- Carries circuit boards behind a gear motor, inside an arm tube of 67 mm bore.
- Datum: the motor's flat back and its axis, which is also the tube's.
- Motor: 52 mm across; two M3 threads, 7 mm deep, 12 mm either side of the middle and 4 mm below the axis.
- Boards: 90 × 46 mm, one to four in a stack, up to about 0.2 kg together. The lowest board's underside lies 18 mm below the axis, its middle 69 mm behind the motor.
- Board posts: four, on 56 × 34 mm, the 56 along the tube, each with a 4.2 mm shank that is pressed in from below.
- The arm swings, and its vehicle shakes. Nothing may touch the tube.
- Cables: the motor's own, 3.5 mm thick, leaves its back 9 mm above the axis. Others, up to 5 mm thick, pass the motor's back 24 mm either side of the middle.
- Dry inside.
- 60 a year.

The only fixing is the motor's back, so the tray is a bracket that reaches out from it. An angle of 5052 sheet, laser cut and bent once, does this without tooling. It stays bare in the dry tube.

The long leg is 104 mm and the short one 30 mm. The long leg's underside lies 24 mm below the axis. With a width of 42 mm its rounded edges can move 2.4 mm down before they touch the tube.

That gap decides two things. The sheet is 3 mm thick: 2 N at the boards' middle bends it only about 0.03 mm, so shaking has a wide margin. And the bend must be true within half a degree, which already moves the far end by 0.9 mm.

The bend's inside radius is 4 mm, which 5052 takes without cracking. Four 4.2 mm holes receive the posts, and two 3.4 mm holes in the short leg take the motor's screws.

The post holes' middles lie only 4 mm from the long edges, where pressed posts usually ask for about 6. A width of 46 mm would leave just 0.6 mm to the tube, so the edges must be held in a jig while the posts are pressed in, or they bulge.

The short leg ends 6 mm above the axis, under the motor's cable, and its sides clear the thickest passing cable by only 0.5 mm. Shaking can press the cables against the tray, and edges left sharp from cutting would chafe them, so all its outer edges are rounded by 0.5 mm.

The part in CadQuery (millimetres):

```python
"""Board tray. An angle of sheet that is screwed to the back of a gear motor.
The motor's back is x = 0; z = 0 is the long leg's underside, 24 mm below the motor's axis."""

import cadquery as cq

CLEAR = {2: 2.4, 2.5: 2.9, 3: 3.4, 4: 4.5, 5: 5.5, 6: 6.6, 8: 9}
MOTOR_REAR_HOLES = [(-12, -4), (12, -4)]
BOARD_HOLES = (56, 34)
TRAY_LONG = 104
TRAY_WIDE = 42
TRAY_HIGH = 30
TRAY_THICK = 3
TRAY_DROP = 24
TRAY_BOARD_AT = 69
POST_HOLE = 4.2
TRAY_BEND = 4
TRAY_EDGE = 0.5

part = (
    cq.Workplane("XZ")
    .polyline([(0, 0), (TRAY_LONG, 0), (TRAY_LONG, TRAY_THICK), (TRAY_THICK, TRAY_THICK), (TRAY_THICK, TRAY_HIGH), (0, TRAY_HIGH)])
    .close()
    .extrude(TRAY_WIDE / 2, both=True)
)
part = part.edges(cq.selectors.NearestToPointSelector((0, 0, 0))).fillet(TRAY_BEND + TRAY_THICK)
part = part.edges(cq.selectors.NearestToPointSelector((TRAY_THICK, 0, TRAY_THICK))).fillet(TRAY_BEND)

part = (
    part.copyWorkplane(cq.Workplane("XY", origin=(TRAY_BOARD_AT, 0, TRAY_THICK)))
    .rarray(*BOARD_HOLES, 2, 2)
    .hole(POST_HOLE, TRAY_THICK)
)
part = (
    part.copyWorkplane(cq.Workplane("YZ", origin=(TRAY_THICK, 0, TRAY_DROP)))
    .pushPoints(MOTOR_REAR_HOLES)
    .hole(CLEAR[3], TRAY_THICK)
)

result = part.faces("|Y or >X or >Z").edges().fillet(TRAY_EDGE)  # sharp ones would chafe the cables
```
